In a carton sealer a fixed shoe folds down the front flap as the carton runs under it. This part hangs one side of the shoe's sole from a beam. Lengths run downstream from the front bolt, heights from the carton's top.
- Sole: 2 mm sheet, 100 wide; its underside runs through (-225, 125), (-200, 60) and (-100, 5), then on level.
- Beam: M6 threads at (0, 180) and (230, 170), its face flush with the sole's edge.
- On one side, a centre rib's flange meets the inner face at height 140 to 142, from -95 to 280.
- Behind -100 the long flaps swing in; at this part's place their tips reach height 117.
- Flap force: 40 N at the nose. Card rubs past all day.
- 60 a year.

It has to be deep at the nose, where the sole needs holding, and high behind it, where the flaps swing through. So I cut a flat hook shape: the lower edge follows the sole down to (-100, 5), then rises straight up to 120, slopes back over 20 mm and runs on as a strap from height 140 to 195, ending at 280. The strap clears the flap tips by 23, though the foot of the slope clears them by only 3, and it gives the rib's flange an edge to be welded to.

Half the flap force, 20 N, acts 225 ahead of the front bolt: 4.5 N m on a strap 55 deep and 2 thick is about 5 MPa. Thin sheet is enough.

I choose stainless 304, because card will wear the coating off and bare mild steel would then rust and mark the cartons. It is laser cut with two 6.6 holes, welded along the sole's edge, and flat, so the same piece fits left and right.

The part in CadQuery (millimetres):

```python
"""Ski side, one side of the shoe. y runs downstream and z up, both from the packing line's origin on the floor:
the brief's zero, at the front bolt's length and the carton's top, lies at y = 3000, z = 960."""

import cadquery as cq

TABLE_Z = 650
CARTON_H = 310
CLEAR = {4: 4.5, 5: 5.5, 6: 6.6, 8: 9, 10: 11}  # clearance hole for each screw; all are set with medium thread lock
EDGE_BREAK = 0.3
HEAD_PLANE = TABLE_Z + CARTON_H
SKI_BOLTS = [(3000, 1140), (3230, 1130)]
SKI_SOLE = [(2775, 1085), (2800, 1020), (2900, HEAD_PLANE + 5), (3250, HEAD_PLANE + 5)]
SKI_END, SKI_ZS = 3280, (1100, 1155)

low, high = SKI_ZS
side = (
    cq.Workplane("YZ", origin=(-1, 0, 0))
    .polyline([
        *SKI_SOLE[:3],
        (SKI_SOLE[2][0], low - 20),
        (SKI_SOLE[2][0] + 20, low),
        (SKI_END, low),
        (SKI_END, high),
        (2890, high),
    ])
    .close()
    .extrude(2)
    .faces("<X or >X")
    .edges()
    .chamfer(EDGE_BREAK)
)
bolt_holes = cq.Workplane("YZ", origin=(-1, 0, 0)).pushPoints(SKI_BOLTS).circle(CLEAR[6] / 2).extrude(2)

result = side.cut(bolt_holes)
```
